When a suppressor diode in a surge protection plug fails short, its heat melts a solder joint at 138 °C, and the small conductor that joined it to its signal line must be pushed clear; 200,000 of these conductors are needed a year. Each lies on a circuit board across two pads, one on either side of a centre point, and carries 0.63 A lasting and 320 A for 20 µs. A slider surrounds it with a window 2.2 mm wide, whose pushing edge stands 2.3 mm from the centre and whose far edge 3.3 mm beyond it; this presses along the board with 1.7 N, travels 4 mm, and is held 0.5 mm back while the board is fitted. The window's walls reach from 0.1 to 1.9 mm above the board, with a 0.3 mm bevel at the bottom, and a fixed rib passes 2.05 mm above the board.

A flat strip would be the simplest link, but at 0.3 mm thick it would lie wholly against the slider's bevel, which could ride up over it. Both ends are therefore turned up to 1.8 mm, so it fits either way round. That gives the slider an upright face from 0.6 mm above the board, and stays 0.25 mm under the rib. 

It is stamped from copper, which carries the diode's heat to the far joint, and tinned so that the solder wets it. The section is 0.3 x 1.6 = 0.48 mm², or 1.3 A/mm² at 0.63 A. A surge adds 0.00016 ohm x 320² x 20 µs = 0.3 mJ.

The length of 4.6 mm puts one end at the pushing edge. With the slider held back, 0.5 mm is free at each end, and 0.3 mm at each side. After 4 mm of travel the trailing end is 1.7 mm past the centre, so the branch is open.

CAD program (build123d, mm):

```python
"""Disconnect bridge."""

from build123d import *

BRIDGE_L = 4.6
BRIDGE_W = 1.6
BRIDGE_H = 1.8
BRIDGE_T = 0.3


def outline(*points):
    """A face through corners (x, y) or (x, y, fillet). A lone number makes that side an arc of this radius."""
    with BuildSketch() as face:
        with BuildLine():
            start, radius = points[0][:2], 0
            for point in (*points[1:], points[0]):
                if isinstance(point, tuple):
                    RadiusArc(start, point[:2], -radius) if radius else Line(start, point[:2])
                    start, radius = point[:2], 0
                else:
                    radius = point
        make_face()
        for x, y, r in (p for p in points if isinstance(p, tuple) and len(p) == 3):
            fillet(face.vertices().sort_by_distance((x, y, 0))[0], r)
    return face.sketch


half, t = BRIDGE_L / 2, BRIDGE_T
with BuildPart() as bridge:
    with BuildSketch(Plane.XZ):
        add(outline((-half, BRIDGE_H), (-half, 0, 2 * t), (half, 0, 2 * t), (half, BRIDGE_H), (half - t, BRIDGE_H), (half - t, t, t), (t - half, t, t), (t - half, BRIDGE_H)))
    extrude(amount=BRIDGE_W / 2, both=True)

result = bridge.part
```
